This cover closes the drive end of a pump's bearing frame, keeps the outboard bearing in place and holds a shaft seal. Datum: the frame's seat for the cover; positive runs inward.

The frame has a 90.016 mm bore from 0, a 116 mm recess round the seat, 4 mm deep, and four tapped M6 holes on 103 mm at 45°. The bearing's outer ring starts at 8 mm and must not be clamped. Running thrust pushes it inward; the pressure test pushes it outward with 1.7 kN. A retaining ring up to 49 mm across turns at 6.25 to 8 mm. The shaft is 32 mm where a 32 × 47 × 7 lip seal runs, pressed in from inside, and steps up to 40 mm at 2 mm. Grease arrives through a 5 mm hole in the side of the frame's bore, centred at 6 mm, and has to reach the bearing. Dusty, wet plant rooms; 1,500 a year.

At most 1.7 kN, under 0.5 kN a screw, pushes on it, so grey iron is strong enough. It is sand cast, then turned and drilled.

The cover seats on the frame, not on the bearing. Its spigot ends at 7.9 mm and leaves 0.1 mm to the outer ring, so tightening the screws cannot clamp it, provided that the spigot is at most 7.95 mm long and the ring starts at 7.95 mm or further in. The general ±0.2 mm for a turned length would not do. The spigot is 89.94 mm, a slip fit that centres the lip seal.

The seal's 47 mm seat has a 2.5 mm wall behind it, so the seal cannot be pushed out. Further in, the bore opens to 78 mm and clears the retaining ring.

A groove round the spigot, 3 mm wide and 2 mm deep, overlaps the frame's grease hole. A 3 mm cross hole leads from it to the inside, next to the balls. The flange is 115 mm across and 8 mm thick, and stands 4 mm out of the recess.

The model, in CadQuery:

```python
"""Bearing cover. X is the shaft's axis and runs inward; the frame's seat for the cover is at x = -196."""

from math import cos, radians, sin
import cadquery as cq

FRAME_BACK = -200
NIPPLE_X = -190
OUTBOARD, OUTBOARD_X = (40, 90, 36.5), -188  # 3308, double-row angular contact, for the thrust
LIP_SEAL = (32, 47, 7)
LIP_STOP = 2.5
COVER_D = 115
COVER_T = 8
COVER_PCD = 103
CLEARANCE_M6 = 6.6
COVER_BORE, COVER_SUNK, COVER_FEED, END_PLAY = 78, 4, 3, 0.1  # the cover seats on the frame, clear of the bearing
SLIP = 0.03
COVER_JOINT = FRAME_BACK + COVER_SUNK
COVER_BACK = COVER_JOINT - COVER_T
COVER_SEAL_X = COVER_BACK + LIP_STOP


def polar(r, angle):
    return r * cos(radians(angle)), r * sin(radians(angle))


def bolt_circle(pcd, count=4):
    """Places that straddle the centre lines."""
    return [polar(pcd / 2, (k + 0.5) * 360 / count) for k in range(count)]


def groove(x, width, r, root):
    """Four corners of a section that runs toward +X."""
    return [(x, r), (x, root), (x + width, root), (x + width, r)]


LIP_R = LIP_SEAL[1] / 2
LIP_WALL_R = LIP_SEAL[0] / 2 + 2
COVER_SPIGOT_R, COVER_NOSE = OUTBOARD[1] / 2 - SLIP, OUTBOARD_X - END_PLAY
GREASE_X = NIPPLE_X - COVER_FEED / 2
GREASE_GROOVE = (NIPPLE_X - COVER_FEED, COVER_FEED, COVER_SPIGOT_R, COVER_SPIGOT_R - 2)
COVER_SPIGOT = [(COVER_JOINT, COVER_D / 2), (COVER_JOINT, COVER_SPIGOT_R), *groove(*GREASE_GROOVE),
                (COVER_NOSE - 0.5, COVER_SPIGOT_R), (COVER_NOSE, COVER_SPIGOT_R - 0.5)]
COVER_BORES = [(COVER_NOSE, COVER_BORE / 2), (COVER_SEAL_X + 8, COVER_BORE / 2), (COVER_SEAL_X + 8, LIP_R + 0.4), (COVER_SEAL_X + 7, LIP_R),
               (COVER_SEAL_X, LIP_R), (COVER_SEAL_X, LIP_WALL_R), (COVER_BACK, LIP_WALL_R)]

cover = (
    cq.Workplane("XY")
    .polyline([(COVER_BACK, COVER_D / 2 - 1), (COVER_BACK + 1, COVER_D / 2), *COVER_SPIGOT, *COVER_BORES])
    .close()
    .revolve(360, (0, 0, 0), (1, 0, 0))
)

bolt_holes = (
    cq.Workplane("YZ", origin=(COVER_JOINT, 0, 0))
    .pushPoints(bolt_circle(COVER_PCD))
    .circle(CLEARANCE_M6 / 2)
    .extrude(COVER_T, both=True)
)
grease_feed = (
    cq.Workplane("XZ", origin=(GREASE_X, -COVER_SPIGOT_R, 0))
    .circle(COVER_FEED / 2)
    .extrude(10, both=True)
)

result = cover.cut(bolt_holes).cut(grease_feed)
```
